This board is the serving surface of a sideboard in a heated room, and carries 750 N, at worst all over one half. Finished, the cabinet is 1829 mm wide and 508 mm deep, including 0.6 mm leaves on the board's two faces and on the ends and front. Measured from the centre line and the front face, uprights stand under it at 0 (25 mm thick) and ±873.5 mm (18 mm thick), a front rail reaches 24.2 mm back, and a rear stretcher starts at 476 mm. The two ends and the front rail come up outside with lips 8 mm thick, mitred at 45 degrees, and have shoulders 18.6 mm below the board's upper face. No joint may show from above or from the side; 300 are needed a year.

I choose 18 mm MDF, which stays flat under veneer and, with its 0.6 mm lower leaf, fills the 18.6 mm down to the shoulders. Between front rail and stretcher it spans 452 mm; 750 N spread over one 852 mm bay bends it about 0.7 mm.

The front edge and both ends get the matching half of the joint: 45 degrees for the upper 8 mm, then a step 8 mm in. The top leaf can then run to the corner, while the square step locates the board and takes the clamping. The rear edge stays square.

Nine 8 mm dowel holes, three over each upright at 192 mm spacing, go 12.9 mm into the core. That leaves 5.1 mm under the show leaf. The router cuts the outline and the mitres, the latter with a vee cutter.

The part in CadQuery (millimetres):

```python
"""Top, without its leaves. The origin is on the centre line, at the core's upper front edge, 0.6 mm behind the cabinet's front face."""

import cadquery as cq

WIDTH, DEPTH, HEIGHT = 1829, 508, 864
FRAME = 50
VENEER = 0.6
BOARD = 18
LIP = 8
LEG = 61
DOWEL_D, DOWEL_L, DOWEL_FACE = 8, 35, 13  # where a dowel enters a board's face, it goes 13 deep
DOWEL_ROW = 192
PANEL = BOARD + 2 * VENEER
CORE_W = WIDTH - 2 * VENEER
CORE_D = DEPTH - VENEER
CORE_H = HEIGHT - VENEER
CEILING = HEIGHT - PANEL
OPEN_W = WIDTH - 2 * FRAME
BACKER_Y = DEPTH - (CORE_D - LIP) / 2
LINER_X = (OPEN_W + BOARD) / 2
SIDES = (-1, 1)
DOWN = (0, 0, -1)
BEHIND = (0, 1, 0)

TOP_AT = (0, VENEER, CORE_H)
SHIFT = DOWEL_L / 2 - DOWEL_FACE
ROW = (-DOWEL_ROW, 0, DOWEL_ROW)
UPRIGHTS = (-LINER_X, 0, LINER_X)
TOP_DOWELS = [(x, BACKER_Y + y) for x in UPRIGHTS for y in ROW]


def mitre(corner, across, inward, width=LIP, length=2 * WIDTH):
    """Half of a rebated mitre, along the edge through corner: 45 degrees as deep as the lip, then a rebate of this width."""
    along = cq.Vector(across).cross(cq.Vector(inward))
    return (
        cq.Workplane(cq.Plane(corner, across, along))
        .polyline([(0, 0), (LIP, LIP), (width, LIP), (width, LIP + LEG), (0, LIP + LEG)]
                  if width != LIP else
                  [(0, 0), (LIP, LIP), (LIP, LIP + LEG), (0, LIP + LEG)])
        .close()
        .extrude(length / 2, both=True)
    )


top = (
    cq.Workplane("XY", origin=(0, 0, -BOARD))
    .box(CORE_W, CORE_D, BOARD, centered=(True, False, False))
    .cut(mitre((0, 0, 0), BEHIND, DOWN))
)
for s in SIDES:
    top = top.cut(mitre((s * CORE_W / 2, 0, 0), (-s, 0, 0), DOWN))

dowel_holes = (
    cq.Workplane("XY", origin=(0, -TOP_AT[1], CEILING - SHIFT - TOP_AT[2]))
    .pushPoints(TOP_DOWELS)
    .circle(DOWEL_D / 2)
    .extrude(DOWEL_L / 2 + 0.5)
)

result = top.cut(dowel_holes)
```
